One moulding must serve as supply and as take-up reel in a throw-away tape cleaner: 400,000 a year, two per tool. Datum: the axle's axis, z 0 at the middle of the tape.

- Tape: 4.4 wide, 0.1 thick; at least 4.5 m on the roll.
- Axle: 4 mm, with a thrust collar at z −3.45. The bay around it has a clear radius of 16.4; a cover's ribs lie at z 2.5.
- Drive on the take-up side: a pinion with three sprung shoes, free radius 7.55, between z −1.3 and 1.7; a 45° chamfer narrows them to radius 7.0 at their lower end. They need 0.55 of squeeze and slip at about 9 N·mm. The pinion's hub, 6.4 across, ends at z −1.3. It turns 127° a stroke and must wind more than 10 mm of tape, even on a bare hub.
- A sprung pawl stops reverse turning in the plane z −3.5 to −2.3. Lost tape: 2.2 mm at most.

The hub does two jobs: tape winds on its outside, and the clutch's shoes press on its inside. The shoes set the inner radius at 7 mm. A 1 mm wall makes the outside 8 mm, on which 127° winds 17.8 mm, well over the 10 needed.

The flange's radius is 16 mm, inside the 16.4 mm bay. A roll out to 15.3 mm holds π(15.3² − 8²) / 0.1 = 5.3 m.

There is only one flange, below, so the mould opens without a slide. The cover's ribs keep the tape on from above, 0.15 mm over the hub.

The flange's rim is the ratchet: 48 teeth, 0.5 mm deep. One tooth costs at most 2.0 mm of tape on a full roll.

Clear ABS lets the roll be seen. The gate sits in a 0.35 mm well under the hub, so its stub doesn't stand out of the underside. A chamfer at the drum's mouth helps the shoes in.

The part in FreeCAD (millimetres):

```python
"""Reel. Supply and take-up reel are alike."""

from math import cos, radians, sin
import FreeCAD as App
import Part
from FreeCAD import Vector

WELL = 0.35
REEL_GATE = 7.5
REEL_R, DRUM_R, HUB_R, BORE_R, SLEEVE_R = 16, 7, 8, 2.1, 3.2
FLANGE_Z, SLEEVE_TOP, HUB_TOP, RATCHET_TEETH, RATCHET_DEPTH = (-3.45, -2.35), -1.4, 2.35, 48, 0.5


def polar(centre, r, angle):
    return centre + Vector(r * cos(radians(angle)), r * sin(radians(angle)), 0)


step = 360 / RATCHET_TEETH

# the flange's rim is the ratchet
rim = [polar(Vector(0, 0, FLANGE_Z[0]), r, k * step + a) for k in range(RATCHET_TEETH)
       for r, a in ((REEL_R - RATCHET_DEPTH, 0), (REEL_R, 0), (REEL_R, 1), (REEL_R - RATCHET_DEPTH, step - 1))]
flange = Part.Face(Part.makePolygon(rim + rim[:1])).extrude(Vector(0, 0, FLANGE_Z[1] - FLANGE_Z[0]))

# the tape's hub is hollow: the drum for the pinion's arms
low = FLANGE_Z[1]
profile = [Vector(x, 0, z) for x, z in (
    (0, low - 0.5), (HUB_R + 0.5, low - 0.5), (HUB_R + 0.5, low), (HUB_R + 0.04, low), (HUB_R, HUB_TOP), (DRUM_R + 0.4, HUB_TOP), (DRUM_R, HUB_TOP - 0.5),
    (DRUM_R - 0.04, low), (SLEEVE_R, low), (SLEEVE_R, SLEEVE_TOP), (0, SLEEVE_TOP))]
hub = Part.Face(Part.makePolygon(profile + profile[:1])).revolve(Vector(0, 0, 0), Vector(0, 0, 1), 360)
hub = hub.makeFillet(0.3, [
    e for e in hub.Edges
    if not e.Degenerated and isinstance(e.Curve, Part.Circle)
    and abs(e.Curve.Center.z - low) < 1e-3 and e.Curve.Radius < HUB_R + 0.1
])

bore = Part.makeCylinder(BORE_R, HUB_TOP - FLANGE_Z[0] + 2, Vector(0, 0, FLANGE_Z[0] - 1))
gate = Part.makeCylinder(1, WELL, Vector(REEL_GATE, 0, FLANGE_Z[0]))

result = flange.fuse(hub).cut(bore).cut(gate).removeSplitter()
Part.show(result)
```
